- This piece finishes and stiffens the front edge of a tool magazine's round guard, 400 a year.
- The guard is a drum of 1.5 mm sheet steel, Ø734 outside. Measured rearward from the pot mouths, its front edge lies at y = -20.5 mm. It is held only on a rim that begins at y = 132, so the front stands free.
- The drum is open at the bottom over 11° on each side, which makes a gap of 140 mm at its outside. One pot swings a 70 mm cutter down through this gap, and the full width must stay free.
- Stored 70 mm cutters pass inside at a radius of up to 341.5 mm about the drum's axis.
- Loads are knocks and the push of a hand. Operators reach past this edge when they load tools, among chips and coolant mist.

The drum's front edge stands about 150 mm clear of its support and would bend under a hand. A flat ring set on edge to that push cures it. At 19 mm deep and 1.5 mm thick it has 1.5 × 19³ / 12 = 857 mm⁴, against 225 × 1.5³ / 12 = 63 mm⁴ for the whole drum wall.

The inner radius is 348 mm, which leaves 6.5 mm to the passing cutters. The outer radius is the drum's own, 367 mm, so the ring covers the sheet's edge.

I cut it flat by laser from the same DC01 as the drum, so the two weld well and take one powder coat. No tool is needed.

The ends at the bottom are cut parallel, 140 mm apart. Radial ends would narrow the opening to 133 mm at the inner edge. The long edges are broken by 0.3 mm for hands, except the outer rear one, which stays square for the weld. Left plain, the four corners at the two ends would be sharp across the sheet's 1.5 mm, and hands pass there. So the two inner corners are rounded to 3 mm in the laser's cut, and the two outer ones are broken by 0.5 mm with a file after welding, before the coat.

CAD program (build123d, mm):

```python
"""Shroud lip."""

import math
from build123d import *

def sin(angle):
    return math.sin(math.radians(angle))


def cos(angle):
    return math.cos(math.radians(angle))


def polar(radius, angle, about=(0, 0)):
    return about[0] + radius * cos(angle), about[1] + radius * sin(angle)


EDGE_BREAK = 0.3
SHEET = 1.5
SHROUD_R = 367
SHROUD_FRONT = -22
LIP_R = 348
LIP_CORNER, LIP_CORNER_BREAK = 3, 0.5  # at the two ends: the inner corners are cut round, the outer ones filed after welding
GAP_ANGLE = 11
FRONT = (0, -1, 0)
CUT = Mode.SUBTRACT


def block(xs, ys, zs, mode=Mode.ADD):
    with Locations((sum(xs) / 2, sum(ys) / 2, sum(zs) / 2)):
        Box(*(abs(b - a) for a, b in (xs, ys, zs)), mode=mode)


def facing(y):
    """A sketch plane seen from the front, with coordinates x and z."""
    return Plane.XZ.offset(-y)


def band(radii, ys, angles, mode=Mode.ADD):
    """Part of a ring about y."""
    with BuildSketch(facing(ys[1])) as section:
        with BuildLine():
            for radius in radii:
                CenterArc((0, 0), radius, angles[0], angles[1] - angles[0])
            for angle in angles:
                Line(polar(radii[0], angle), polar(radii[1], angle))
        make_face()
    extrude(section.sketch, ys[1] - ys[0], dir=FRONT, mode=mode)


def sharp_edges(part, angle, hollow, among=None):
    """The hollow or the proud edges of a piece, at which its surface turns by more than an angle."""
    normals, chosen = {}, set(among or part.edges())
    for face in part.faces():
        for edge in (edge for edge in face.edges() if edge in chosen):
            normals.setdefault(edge, []).append(face.normal_at(edge @ 0.5))
    return ShapeList(edge for edge, (first, *second) in normals.items() if second and first.dot(second[0]) < cos(angle) and part.is_inside(edge @ 0.5 + (first - second[0]) * 0.1) == hollow)


def outside_corners(part, among=None):
    return sharp_edges(part, 50, hollow=False, among=among)


def break_edges(part, seam=()):
    """Chamfers the cut edges on both faces of a cover, but for a seam that is welded."""
    chamfer([edge for edge in outside_corners(part) if edge.length > 1.1 * SHEET and edge not in seam], EDGE_BREAK)


with BuildPart() as lip:
    band((LIP_R, SHROUD_R), (SHROUD_FRONT, SHROUD_FRONT + SHEET), (GAP_ANGLE - 90, 270 - GAP_ANGLE))
    half = SHROUD_R * sin(GAP_ANGLE)
    block((-half, half), (SHROUD_FRONT, 0), (-SHROUD_R, 0), CUT)
    fillet(lip.edges().filter_by(Axis.Y).sort_by(Axis.Z)[-2:], LIP_CORNER)
    seam = lip.edges().filter_by(GeomType.CIRCLE).group_by(Axis.Y)[-1].group_by(SortBy.RADIUS)[-1]
    break_edges(lip.part, seam)
    with BuildSketch(facing(SHROUD_FRONT + SHEET)) as filed:
        for hand in (1, -1):
            with Locations(polar(SHROUD_R, hand * GAP_ANGLE - 90)):
                Rectangle(math.sqrt(2) * LIP_CORNER_BREAK, 3 * LIP_CORNER_BREAK, hand * 45)
    extrude(filed.sketch, SHEET, dir=FRONT, mode=CUT)

result = lip.part
```
